The base of a window robot carries its units and closes a 3 kPa suction chamber; 50,000 are needed a year. From its centre, with heights above the resting pad's face, it takes a shell 212.4 mm square at height 21 with screws at (±97, ±78), corner holders with 9.6 mm spigots at (±98, ±98), a fan with screws at (39, 0), (0, 38), (-42, 0) and (0, -40.3), pad springs 11.6 mm across at (±74, ±91), and a 22 x 72 x 31 mm lithium battery at x = 89.5. Two track units with 18 mm belts stand at x = ±60 on height 9.5, each with screws at y = ±59.7 and 2.35 mm locating holes 4.8 mm further out (a slot at the idler end, as their spacing scatters by ±0.44 mm), and a 4 mm rope pin at (62, 96.5), whose upper end stands in the shell from height 39 to 57.6, is pulled rearward by 300 N at height 33. It also takes a main board at height 41 with screws at (-57, ±77) and (-95, ±45); at each corner a sensor board at height 20.2, with a peg for board and flag 14 mm and a screw 22.5 mm inward from the holder's axis; two water tanks at height 19 with screws at (-5, -55.5), (37, -55.5), (5, 55.5) and (-37, 55.5); two nozzle panels, whose 1.5 mm flanges have their outer faces at y = ±102.2; a pressure gauge's 2 x 4 mm tube at (-28, 56.2); and the suction chamber's rubber skirt, whose 2.3 mm bead is pressed into a groove round 156.4 x 140.8 mm.

One piece must seal, locate and carry, so it is an injection moulding. The battery calls for a flame-retardant grade: PC-ABS V0.

The floor is a 2 mm ledge with a 2.5 mm pan sunk in its middle, which brings the track seats down to height 9.5. Against the suction, a kerb round the pan and 1.6 mm ribs rise 5 mm above the ledge.

Air enters the fan through 169 holes of 2.4 mm, 765 mm² in all. Each track seat has two 2.2 mm dowels. The screw hole at the idler end is a slot 0.8 mm longer than wide, so that the spacing's scatter doesn't stop the screw.

The shell's screws run up hollow towers to height 46, which keeps their walls thin. The rope pin stands 9.4 mm deep in a ribbed boss, and a curved wall guides the rope's end round it.

The model, in CadQuery:

```python
"""Chassis."""

from math import radians, tan
import cadquery as cq

SINK = 3.5
DRAFT = 0.6
WALL, THIN_WALL = 2.5, 2
LEAD_IN = 0.3
PILOT = 2.1
CLEAR = 2.9
BOSS = 5.6
SIDES = (-1, 1)
BODY, BODY_R = 213, 9
BAND_Z = 12.5
BAND_TOP = 21
INSIDE_HALF = 103.3
SHELL_SCREWS, SHELL_BOSS_Z = [(s * 97, t * 78) for s in SIDES for t in SIDES], 46
RIB = 1.2
PANEL_Y = 105.1
RECESS_Z1 = 38.2
RECESS_DEEP = 5.6
FLANGE_Y = 102.2
FLANGE_T = 1.5
PANEL_BACK = RECESS_DEEP + 1.8
PANEL_POST_X = 22.5
SPIGOT_D = 3.3
SPIGOT_BORE = 1.3
SPIGOT_L = 6.5
ANCHOR_AT = (62, 96.5)
ANCHOR_Z = 17.6
ROPE_Z0 = 27
ROPE_WAY = 20
ROPE_WALL = 1.9
ROPE_WALL_TOP = 42
LEDGE_Z, LEDGE_TOP, KERB_TOP, FLOOR_RIB, FLOOR_RIB_TOP = 16.5, 18.5, 23.5, 1.6, 12.7
PAN_W, PAN_L, PAN_R, PAN_Z = 155.2, 130.8, 7, 6
PAN_TOP = PAN_Z + WALL
GRILLE_D, GRILLE_HOLE, GRILLE_PITCH, GRILLE_RINGS, PLENUM_TOP = 65, 2.4, 4, 7, 11.6
PORT_AT = (-28, 56.2)
LABEL, LABEL_DEEP = (44, 20, 2, 8, 49), 0.3  # field for the rating label
BATTERY_X = 89.5
BATTERY_W = 22
BATTERY_L = 72
BATTERY_Z = 19.5
CLIPS = [(84, -56), (84, 56)]
LEDGE_RIBS_X, LEDGE_RIBS_Y, PAN_RIBS_X, PAN_RIBS_Y = [(32, 93), (48, 93), (64, 93)], (36.5, 64), (-24, -10, 10), (-22, -10, 10, 22)
CORNER = 98
SPIGOT_OUT = 9.6
PLUNGER_TRAVEL = 3
FLAG_TOP = 27
PEG_D = 2.4
EDGE_BOARD_Z = 20.2
SENSOR_U = 9
PEG_U = 14
EDGE_SCREW_U = 22.5
PLATE_SCREWS = [(s * 74, t * 91) for s in SIDES for t in SIDES]
SKIRT_W, SKIRT_L, SKIRT_R = 156.4, 140.8, 14
BEAD = 2
GROOVE_H = 2.2
SPRING_SEAT, SPRING_POCKET = LEDGE_Z + 1.5, 12.4
TRACK_X, BELT_W, BELT_D, AXLE_Y = 60, 18, 31, 38.75
AXLE_Z = SINK + BELT_D / 2
BELT_SLOT = BELT_W + 1.8
PIN_AXLES = (-AXLE_Y, 0)
HOOD_Z = -9.5
HOOD_HALF = 12.4
GEAR_FACE = -12.8
IDLER_HALF = 14
TRACK_SCREW_Y = 59.7
TRACK_SINK = 1.25
DOWEL_X = 4.8
DOWEL_D = 2.2
DOWEL_L = 3
SEAT_SLOT, SEAT_NOSE = 0.8, 0.2  # the unit is located at its gear end; at the idler's end, dowel and screw stand in slots so much longer than wide
WORM_X = -26.3
MOTOR_Y = 62.5
MOTOR_WALL_Y = 60.5
COVER_Y = 27.2
COVER_X = -32
VOLUTE_TOP = 27.7
VOLUTE_WALL = 1.8
FAN_SCREWS = [(39, 0), (0, 38), (-42, 0), (0, -40.3)]
FAN_MOTOR_Z = VOLUTE_TOP + VOLUTE_WALL
TANK_X0 = -14
TANK_X1 = 46
TANK_Y1 = -60
TANK_Z = 19
TANK_SCREWS, TANK_RESTS = [(-5, -55.5), (37, -55.5)], [(-8, -81), (40, -81)]
BOARD_X = -77
BOARD_Z = 41
BOARD_SCREWS = [(20, -77), (20, 77), (-18, -45), (-18, 45)]


def flat(*shapes):
    """Sketches of oblongs (width, length, corner radius, x, y)."""
    sketches = []
    for w, l, r, *at_xy in shapes:
        sketch = cq.Sketch().rect(w, l)
        if r:
            sketch = sketch.vertices().fillet(r)
        x, y = at_xy or (0, 0)
        sketches.append(sketch.moved(cq.Location(cq.Vector(x, y, 0))))
    return sketches


def cross(half, notch, r_out, r_in):
    """A square with its four corners notched out."""
    sketch = cq.Sketch().rect(2 * half, 2 * notch).rect(2 * notch, 2 * half).clean()
    sketch = sketch.vertices("not (>X or <X or >Y or <Y)").fillet(r_in).reset()
    return [sketch.vertices(">X or <X or >Y or <Y").fillet(r_out).reset()]


def prism(sketches, z0, z1, draft=DRAFT):
    """Extrudes sketches from z0 to z1; they narrow on the way by the draft."""
    solids = cq.Workplane()
    for sketch in sketches:
        solids.add(cq.Workplane("XY", origin=(0, 0, z0)).placeSketch(sketch).extrude(z1 - z0, taper=draft))
    return solids.combine()


def boss(d, z0, z1, draft=DRAFT):
    """A round boss that is d across at z0, and narrows toward z1 by the draft."""
    height = abs(z1 - z0)
    foot, way = cq.Vector(0, 0, z0), cq.Vector(0, 0, 1 if z1 > z0 else -1)
    if draft:
        solid = cq.Solid.makeCone(d / 2, d / 2 - height * tan(radians(draft)), height, foot, way)
    else:
        solid = cq.Solid.makeCylinder(d / 2, height, foot, way)
    return cq.Workplane(obj=solid)


def bore(d, z0, z1, draft=0, lead=LEAD_IN):
    """A hole from its mouth at z0 to z1, with a lead-in."""
    hole = boss(d, z0, z1, draft)
    if lead:
        hole = hole.union(boss(d + 2 * lead, z0, z0 + (lead + 0.1) * (1 if z1 > z0 else -1), 45))
    return hole


def slotted(d, more, z0, z1, lead=LEAD_IN):
    """A slot along y, so much more long than wide, from its mouth at z0 up to z1, with a lead-in."""
    mouth = d + 2 * lead
    plane = cq.Workplane("XY", origin=(0, 0, z0))
    lead_in = cq.Workplane("XY", origin=(0, 0, z0)).slot2D(mouth + more, mouth, 90).extrude(lead + 0.1, taper=45)
    return plane.slot2D(d + more, d, 90).extrude(z1 - z0).union(lead_in)


def turned(*profile):
    """Revolves a profile of (radius, z) about z."""
    return cq.Workplane("XZ").polyline(profile).close().revolve(360, (0, 0, 0), (0, 1, 0))


def spigot(z0):
    """A hose spigot with a low barb, which strips out of the mould; its bore is cut by the piece."""
    r = SPIGOT_D / 2
    return turned(*[(x, z0 + z) for x, z in ((0, 0), (r, 0), (r - 0.04, SPIGOT_L - 2.4), (r + 0.1, SPIGOT_L - 1.9), (r - 0.13, SPIGOT_L), (0, SPIGOT_L))])


def at(places, tool):
    """Copies of a solid at places, which are points or locations."""
    solid = tool.combine().val()
    return cq.Workplane().pushPoints(places).eachpoint(lambda place: solid.moved(place))


def turn(x, y, angle):
    return cq.Location(cq.Vector(x, y, 0), cq.Vector(0, 0, 1), angle)


CORNERS = [turn(s * CORNER, t * CORNER, a) for s, t, a in ((-1, -1, 45), (1, -1, 135), (1, 1, 225), (-1, 1, 315))]  # x points inward
HALF_TURN = [turn(0, 0, 0), turn(0, 0, 180)]
TRACKS = [turn(TRACK_X, 0, 0), turn(-TRACK_X, 0, 180)]


def pan_outline(more):
    return flat((PAN_W + 2 * more, PAN_L + 2 * more, PAN_R + more))


def skirt_outline(more):
    return flat((SKIRT_W + 2 * more, SKIRT_L + 2 * more, SKIRT_R + more))


def rope_way(more=0):
    """About the anchor pin, open toward the rear."""
    return flat((ROPE_WAY + 2 * more, 2 * ROPE_WAY + 2 * more, ROPE_WAY / 2 + more - 0.1, 0, ROPE_WAY / 2))


FAN_GASKET = (GRILLE_D + 0.8, GRILLE_D - 5.6, 2)

chassis = prism(flat((BODY, BODY, BODY_R)), BAND_Z, BAND_TOP).faces("|Z").edges().chamfer(0.3)
chassis = (
    chassis
    .cut(prism(flat((BODY - 2 * THIN_WALL, BODY - 2 * THIN_WALL, BODY_R - THIN_WALL)), BAND_TOP, LEDGE_TOP, 1))
    .cut(prism(cross(BODY / 2 - THIN_WALL, CORNER - 6.6, 0.8, 6.6), BAND_Z, LEDGE_Z, 1))
    .union(prism(skirt_outline(BEAD + RIB), LEDGE_Z, LEDGE_Z - GROOVE_H, 0))  # the skirt's groove
    .cut(prism(skirt_outline(BEAD), LEDGE_Z, LEDGE_Z - GROOVE_H, 0).cut(prism(skirt_outline(0), LEDGE_Z, LEDGE_Z - GROOVE_H, 0)))
    .cut(prism(flat((SKIRT_W - 2 * SKIRT_R, SKIRT_L - 2 * RIB, 1)), LEDGE_Z, LEDGE_Z - GROOVE_H, 0))
    .union(prism(pan_outline(0), LEDGE_Z, PAN_Z, 1))
)
chassis = (
    chassis.faces("<Z").edges().fillet(1.5)
    .cut(prism(pan_outline(-THIN_WALL), LEDGE_TOP, PAN_TOP, 1))
    .cut(prism(flat(LABEL), PAN_Z, PAN_Z + LABEL_DEEP, 0))
)

# ribs against the suction: a kerb round the pan, and spokes out toward the band and in to the fan's seat
ledge_ribs = (
    prism(pan_outline(0), LEDGE_TOP, KERB_TOP)
    .union(prism(flat(*[(2 * INSIDE_HALF - 1.6, FLOOR_RIB, 0, 0, s * y) for s in SIDES for y in LEDGE_RIBS_Y],
                      *[(FLOOR_RIB, 2 * y, 0, s * x, 0) for s in SIDES for x, y in LEDGE_RIBS_X]), LEDGE_TOP, KERB_TOP))
    .cut(prism(pan_outline(-THIN_WALL), LEDGE_TOP, KERB_TOP, -DRAFT))
    .cut(at(HALF_TURN, prism(flat((TANK_X1 - TANK_X0 + 1, 40, 0, (TANK_X0 + TANK_X1) / 2, TANK_Y1 - 20)), LEDGE_TOP, KERB_TOP, -DRAFT)))  # the tanks lie here
    .cut(at([ANCHOR_AT], prism(rope_way(ROPE_WALL / 2), LEDGE_TOP, KERB_TOP, 0)))
)
pan_ribs = (
    prism(flat(*[(FLOOR_RIB, PAN_L - THIN_WALL, 0, x, 0) for x in PAN_RIBS_X], *[(2 * (TRACK_X - HOOD_HALF) - 1, FLOOR_RIB, 0, 0, y) for y in PAN_RIBS_Y]), PAN_TOP, FLOOR_RIB_TOP)
    .cut(boss(FAN_GASKET[0] + 0.3, PLENUM_TOP, FLOOR_RIB_TOP, -3))  # their ends centre the fan's gasket
    .cut(boss(GRILLE_D - 2, PAN_TOP, PLENUM_TOP, 0))
)
chassis = chassis.union(ledge_ribs).union(pan_ribs)

# seats of the track units
chassis = (
    chassis
    .cut(at(TRACKS, prism(flat((BELT_SLOT, 2 * AXLE_Y + 27, 2)), PAN_Z, PAN_TOP, 0)))
    .cut(at(TRACKS, prism(flat((GEAR_FACE - COVER_X + 1, MOTOR_WALL_Y - COVER_Y, 0.5, (GEAR_FACE + COVER_X) / 2 - 0.3, (MOTOR_WALL_Y + COVER_Y) / 2 + 0.3)), PAN_TOP, PAN_TOP - 1.3, 0)))
    .union(at(TRACKS, prism(flat(*[(BOSS + DOWEL_X, 6 + more, 0.5, DOWEL_X / 2, s * (TRACK_SCREW_Y + 0.8 - more / 2)) for s, more in zip(SIDES, (SEAT_NOSE, 0))],
                                 (10, 2.6, 0.5, WORM_X, MOTOR_Y - 0.2)), PAN_TOP, AXLE_Z + HOOD_Z, 0)))
    .union(at(TRACKS, prism(flat((1.6, 4, 0, -IDLER_HALF - 0.9, 1.4 - AXLE_Y), (1.6, 4, 0, -IDLER_HALF - 0.9, 0),
                                 *[(2.2, 4, 0, IDLER_HALF + 1.2, y) for y in PIN_AXLES]), PAN_TOP, AXLE_Z + 2)))  # keep the axle pins in
    .union(at(TRACKS, at([(DOWEL_X, s * TRACK_SCREW_Y) for s in SIDES], boss(DOWEL_D, AXLE_Z + HOOD_Z, AXLE_Z + HOOD_Z + DOWEL_L, 1))))  # dowels
    .cut(at(TRACKS, at([(0, TRACK_SCREW_Y)], bore(CLEAR, PAN_Z, AXLE_Z + HOOD_Z, lead=TRACK_SINK))))
    # the frame's boss shuts this slot against the vacuum
    .cut(at(TRACKS, at([(0, -TRACK_SCREW_Y)], slotted(CLEAR, SEAT_SLOT, PAN_Z, AXLE_Z + HOOD_Z, TRACK_SINK))))
)

# seat of the fan
chassis = (
    chassis
    .union(boss(GRILLE_D, PAN_TOP, PLENUM_TOP, 1))
    .cut(bore(GRILLE_D - 5, PLENUM_TOP, PAN_TOP, 1, 0))
    .cut(turned((GRILLE_D / 2 - 1.4, PAN_Z), (GRILLE_D / 2, PAN_Z), (GRILLE_D / 2 - 0.2, PAN_Z + 0.6), (GRILLE_D / 2 - 1.2, PAN_Z + 0.6)))
    .union(at(FAN_SCREWS, boss(BOSS + 0.2, PAN_TOP, VOLUTE_TOP - VOLUTE_WALL)))
    .cut(at(FAN_SCREWS, bore(PILOT, VOLUTE_TOP - VOLUTE_WALL, FAN_MOTOR_Z - 12.7, DRAFT)))
    .cut(at(FAN_SCREWS, bore(3.2, PAN_Z, FAN_MOTOR_Z - 14, DRAFT, 0)))
    .union(at([PORT_AT], spigot(PAN_TOP)))
    .cut(at([PORT_AT], bore(SPIGOT_BORE, PAN_Z, PAN_TOP + SPIGOT_L)))
)

# seats of the tanks
chassis = (
    chassis
    .union(at(HALF_TURN, at(TANK_SCREWS, boss(BOSS, PAN_TOP, TANK_Z))))
    .cut(at(HALF_TURN, at(TANK_SCREWS, bore(PILOT, TANK_Z, PAN_TOP + 1, DRAFT))))
    .union(at(HALF_TURN, at(TANK_RESTS, boss(4, LEDGE_TOP, TANK_Z, 0))))
)

# pockets for the plate's springs
chassis = (
    chassis
    .union(at(PLATE_SCREWS, boss(SPRING_POCKET + 3.4, LEDGE_TOP, SPRING_SEAT + 1.8, 10)))
    .union(at(PLATE_SCREWS, boss(BOSS, SPRING_SEAT + 1.8, SPRING_SEAT + 8.6)))
    .cut(at(PLATE_SCREWS, bore(SPRING_POCKET, LEDGE_Z, SPRING_SEAT, 3)))
    .cut(at(PLATE_SCREWS, bore(PILOT, SPRING_SEAT, SPRING_SEAT + 7.3, DRAFT)))
)

# hollow towers
chassis = (
    chassis
    .union(at(SHELL_SCREWS, boss(9.4, LEDGE_TOP, SHELL_BOSS_Z, 1)))
    .cut(at(SHELL_SCREWS, bore(6.4, LEDGE_Z, SHELL_BOSS_Z - 1.8, 1)))
    .cut(at(SHELL_SCREWS, bore(CLEAR, SHELL_BOSS_Z, SHELL_BOSS_Z - 1.8, lead=0)))
)
board_posts = [(BOARD_X + x, y) for x, y in BOARD_SCREWS]
chassis = (
    chassis
    .union(at(board_posts, boss(8.2, LEDGE_TOP, BOARD_Z - 6.7, 1)))
    .union(at(board_posts, boss(BOSS, BOARD_Z - 6.7, BOARD_Z)))
    .cut(at(board_posts, bore(5.2, LEDGE_Z, BOARD_Z - 8.4, 1, 0)))
    .cut(at(board_posts, bore(PILOT, BOARD_Z, BOARD_Z - 7.1, DRAFT)))
)

edge_screw = [(EDGE_SCREW_U, 0)]
chassis = (
    chassis
    .cut(at(CORNERS, bore(SPIGOT_OUT + 0.3, BAND_Z, LEDGE_TOP, DRAFT, 0.5)))
    .cut(at(CORNERS, prism(flat((2, 1.9, 0, SPIGOT_OUT / 2, 0)), BAND_Z, LEDGE_TOP, DRAFT)))  # keyway
    .union(at(CORNERS, prism(flat((RIB, 8, 0, SENSOR_U, 0), (3.6, 3.6, 1, PEG_U, 0)), LEDGE_TOP, EDGE_BOARD_Z, 0)))
    # locates the board and guides the flag
    .union(at(CORNERS, at([(PEG_U, 0)], boss(PEG_D, EDGE_BOARD_Z, FLAG_TOP + PLUNGER_TRAVEL + 0.5))))
    .union(at(CORNERS, at(edge_screw, boss(BOSS, LEDGE_TOP, EDGE_BOARD_Z, 0))))
    .union(at(CORNERS, at(edge_screw, boss(BOSS - 0.4, LEDGE_Z, EDGE_BOARD_Z - 6.8))))
    .cut(at(CORNERS, at(edge_screw, bore(PILOT, EDGE_BOARD_Z, EDGE_BOARD_Z - 5.8, DRAFT))))
)

for s in SIDES:  # slots and props for the panels
    chassis = (
        chassis
        .union(at(HALF_TURN, prism(flat((24, RIB, 0, s * 26, FLANGE_Y - FLANGE_T - 0.7), (24, 2.6, 0, s * 26, FLANGE_Y + 1.4)), LEDGE_TOP, BAND_TOP - 0.1, 0)))
        .union(at(HALF_TURN, prism(flat((1.6, 4.5, 0, s * PANEL_POST_X, PANEL_Y - PANEL_BACK - 2.3)), LEDGE_TOP, RECESS_Z1 - 3)))
    )

# a guide leads the rope's end round the pin and out again
rope_guide = (
    prism(rope_way(ROPE_WALL), LEDGE_TOP, ROPE_WALL_TOP)
    .cut(prism(rope_way(), ROPE_WALL_TOP, LEDGE_TOP, DRAFT))
    .intersect(prism(flat((2 * ROPE_WAY, 2 * ROPE_WAY, 0, 0, FLANGE_Y - ANCHOR_AT[1] - ROPE_WAY)), LEDGE_TOP, ROPE_WALL_TOP, DRAFT))
)
chassis = (
    chassis
    .union(at([ANCHOR_AT], rope_guide))
    # ribbed boss for the pin
    .union(at([ANCHOR_AT], boss(8, LEDGE_TOP, ROPE_Z0)))
    .union(at([ANCHOR_AT], prism(flat((ROPE_WAY + 1, 1.5, 0), (1.5, ROPE_WAY / 2 + 1, 0, 0, -ROPE_WAY / 4)), LEDGE_TOP, ROPE_Z0 - 0.5)))
    .cut(at([ANCHOR_AT], bore(3.97, ROPE_Z0, ANCHOR_Z)))
)

chassis = (
    chassis
    .union(prism(flat((BATTERY_W + 3.7, BATTERY_L + 3.7, 2.5, BATTERY_X, 0)), LEDGE_TOP, BATTERY_Z + 8))
    .cut(prism(flat((BATTERY_W + 0.6, BATTERY_L + 0.6, 1, BATTERY_X, 0)), BATTERY_Z + 8, BATTERY_Z, DRAFT))
    # forks for the corner leads
    .union(at(CLIPS, prism(flat(*[(1.4, 4, 0, s * 2.1, 0) for s in SIDES]), LEDGE_TOP, LEDGE_TOP + 7)))
)

grille = cq.Workplane("XY", origin=(0, 0, PAN_Z)).circle(GRILLE_HOLE / 2)
for ring in range(1, GRILLE_RINGS + 1):
    grille = grille.polarArray(ring * GRILLE_PITCH, 0, 360, 6 * ring).circle(GRILLE_HOLE / 2)
chassis = chassis.cut(grille.extrude(WALL))

result = chassis
```
